This part holds the free end of a 40 mm ball screw in a router. One sits on the table's screw and one on the vertical screw, so 80 are needed a year.

Datum: the screw's axis, where its thread ends; z points to the screw's tip.
- A ball bearing, 62 mm outside and 16 mm wide, sits on the screw from z = 0 to 16. It must be free to move along as the screw warms.
- The mounting face is 62 mm from the axis. It offers two M10 threads, 14 mm deep, at x = ±43, z = 6.
- On the vertical screw a buffer ring, 62 mm outside, 44 mm inside and 25 mm long, faces the nut and ends at z = -5. An overrun can press on it with 13 kN.
- There the ram slides past, 58 mm to either side of the axis and 60 mm in front of it.
- Fine dust.

The bearing's height above the mounting face decides whether the screw runs true, so the housing is one block of S235, milled, with its seat bored from the finished sole. It is blackened.

The 62 mm bearing bore is 23 mm deep for a 16 mm bearing: 1 mm is free behind it and 6 mm in front, so it can float. A second 62 mm recess, 5 mm deep, centres the buffer ring. Between them is a 4 mm shoulder with a 46 mm hole that clears the thread. In an overrun it is sheared by 13,000 / (π x 62 x 4) = 17 MPa.

The block is 110 mm wide, which leaves 3 mm to the passing ram, and 32 mm long. Two M10 x 100 screws go down beside the bore, with their heads sunk 23 mm. Tipping pulls each with 13 x 62 / (16 x 2) = 25 kN, within a class 12.9 screw.

CAD program (OpenSCAD, mm):

```openscad
// Tail housing.

$fn = 180;

eps = 0.01;

CLEAR = 11;   // M10
SINK = 17.5;  // M10
LEAD_IN = 0.5;
CENTRE_H = 62;
BEARING_OD = 62;
TAIL_WEB = [-5, -1];  // the shoulder behind the buffer ring
TAIL_THROAT = 46;
STAND_W = 110;
STAND_TOP = 48;
STAND_Z = [-10, 22];
STAND_SINK = 23;
STAND_BOLT_X = 43;
STAND_BOLT_Z = 6;

// A bore with a lead-in.
module seat(d, depth) {
    r = d / 2;
    rotate_extrude()
        polygon([
            [0, -eps],
            [r + LEAD_IN + eps, -eps],
            [r, LEAD_IN],
            [r, depth],
            [0, depth]
        ]);
}

module counterbore(depth, sink) {
    translate([0, 0, -eps]) {
        cylinder(d = CLEAR, h = depth + 2 * eps);
        cylinder(d = SINK, h = sink + eps);
    }
}

difference() {
    translate([-STAND_W / 2, -CENTRE_H, STAND_Z[0]])
        cube([STAND_W, CENTRE_H + STAND_TOP, STAND_Z[1] - STAND_Z[0]]);

    translate([0, 0, STAND_Z[0]])
        seat(BEARING_OD, TAIL_WEB[0] - STAND_Z[0]);

    translate([0, 0, STAND_Z[1]])
        mirror([0, 0, 1])
            seat(BEARING_OD, STAND_Z[1] - TAIL_WEB[1]);

    translate([0, 0, TAIL_WEB[0] - eps])
        cylinder(d = TAIL_THROAT, h = TAIL_WEB[1] - TAIL_WEB[0] + 2 * eps);

    for (x = [-STAND_BOLT_X, STAND_BOLT_X])
        translate([x, STAND_TOP, STAND_BOLT_Z])
            rotate([90, 0, 0])
                counterbore(STAND_TOP + CENTRE_H, STAND_SINK);
}
```
